- Job: closes the box of a small excavator's centre frame, behind each of the two arms that carry its dozer blade.
- Datum: centre of the front cross tube. The rear tube's centre is 440 mm behind. Both tubes are 76.2 mm wide and 101.6 mm high.
- Deck above and belly plate below lie against the tubes' tops and bottoms.
- A hydraulic cylinder, 60 mm across, passes through at right angles, its axis 220 mm behind the datum at mid-height. It slides 103 mm along its axis.
- A hose fitting on the cylinder, 22 mm high, reaches 75 mm forward of that axis and slides through too.
- Load: the blade arm pulls on the front tube with up to 47 kN.
- Mud and water get in.
- 1,200 a year.

The space between the tubes is 363.8 mm long and 101.6 mm high, and the web fills it, so it can be welded to both tubes, the deck and the belly plate. It ties them together right behind the blade arm, where the 47 kN comes in.

I use 6.35 mm S355 plate, laser cut; it is flat, so nothing needs bending.

The one feature is the window for the cylinder, 126 x 72 mm. It leaves 6 mm above, below and behind the 60 mm barrel. In front it runs to 90 mm from the cylinder's axis. The port that slides through ends 42 mm from the axis, so a hose standing straight out of it would have only 48 mm for its fitting and its bend, and would catch on the web's front edge. I therefore ask the cylinder's designer for a 90 degree elbow on that port, with its leg along the cylinder toward the machine's middle. The elbow reaches 75 mm, which leaves 15 mm. Corners of 30 mm radius avoid sharp notches and still clear the barrel. Strips 14.8 mm high remain above and below, each backed by the plate it is welded to.

The model, in OpenSCAD:

```openscad
// Frame web. y runs to the rear and z up; the centre of the front cross tube is at y = -290, z = 0.

$fn = 96;

P5 = 4.76;
P6 = 6.35;
SLEEVE = [76.2, 101.6, P5, 12];
SLEW_Y = -70;
SLEEVES = [-290, 150];
WIDTH_WAY = [SLEW_Y - 90, -36, SLEW_Y + 36, 36, 30];  // in each web, for the width cylinder and its hoses

y = SLEEVE[0] / 2;
z = SLEEVE[1] / 2;

// A rectangle between two corners.
module oblong(x0, y0, x1, y1) {
    translate([x0, y0])
        square([x1 - x0, y1 - y0]);
}

module width_way() {
    offset(r = WIDTH_WAY[4])
        offset(delta = -WIDTH_WAY[4])
            oblong(WIDTH_WAY[0], WIDTH_WAY[1], WIDTH_WAY[2], WIDTH_WAY[3]);
}

// A plate P6 thick, centred on the YZ plane.
rotate([90, 0, 90])
    linear_extrude(height = P6, center = true)
        difference() {
            oblong(SLEEVES[0] + y, -z, SLEEVES[1] - y, z);
            width_way();
        }
```
